A router's bridge is a steel box tube, 2,260 long, with a clear inside of 330 x 430 and 10 mm inner corner radii. The tool head hangs in front of it and twists it with about 1.4 kN·m, anywhere along its length. This part stands across the inside at 270 and 810 to each side of the middle, and keeps the section from leaning into a lozenge. Two 4 mm switch leads run most of the length of the tube, 65 and 77 behind its centre, and rise from 19 below it to about its level. Through the part at 810 on one side also go a 16 mm air hose, two 8 mm cables and two 4 mm oil lines, 40 to 75 behind the centre and 70 to 100 below. The tube moves, so weight counts. 240 are wanted a year.

A box resists twist well as long as its corners stay square. That needs a stiff frame at intervals, not a full wall.

I laser cut a ring from 6 mm S235, 328 x 428 outside, 1 mm a side less than a true tube's inside. A gap of 0.2 mm a side would be too tight: a rolled tube of this size may be 2 mm narrow and each wall 0.5 mm thick, which leaves about 327 for a ring of 329.6, and it jams. So narrow a tube would stop the 328 too. Before any are cut, gauge the tubes inside, over any weld seam, and make the ring 1 mm a side smaller than the least width and height found. The fillet welds bridge that gap. The window is 200 x 280 and leaves 64 mm of rim at the sides and 74 at top and bottom. Its corners have a 60 mm radius, since the rim bends most there. All the lines pass the opening's edge with 20 mm or more to spare.

The outer corners have a 30 mm radius and stay clear of the tube's own 10. The price is in the welding: the inner pair sits about 860 mm from the open end, a full arm's reach.

The part in CadQuery (millimetres):

```python
"""Diaphragm."""

import cadquery as cq

WELD_GAP = 1  # a side, drawn for a true tube; the ring is cut so much under the least inside gauged
BEAM_W = 350
BEAM_H = 450
BEAM_WALL = 10
DIAPHRAGM_T = 6

inset = 2 * (BEAM_WALL + WELD_GAP)
opening = (
    cq.Workplane("XZ")
    .rect(BEAM_W - 150, BEAM_H - 170)
    .extrude(DIAPHRAGM_T / 2, both=True)
    .edges("|Y")
    .fillet(60)
)
result = (
    cq.Workplane("XZ")
    .rect(BEAM_W - inset, BEAM_H - inset)
    .extrude(DIAPHRAGM_T / 2, both=True)
    .edges("|Y")
    .fillet(30)
    .cut(opening)
)
```
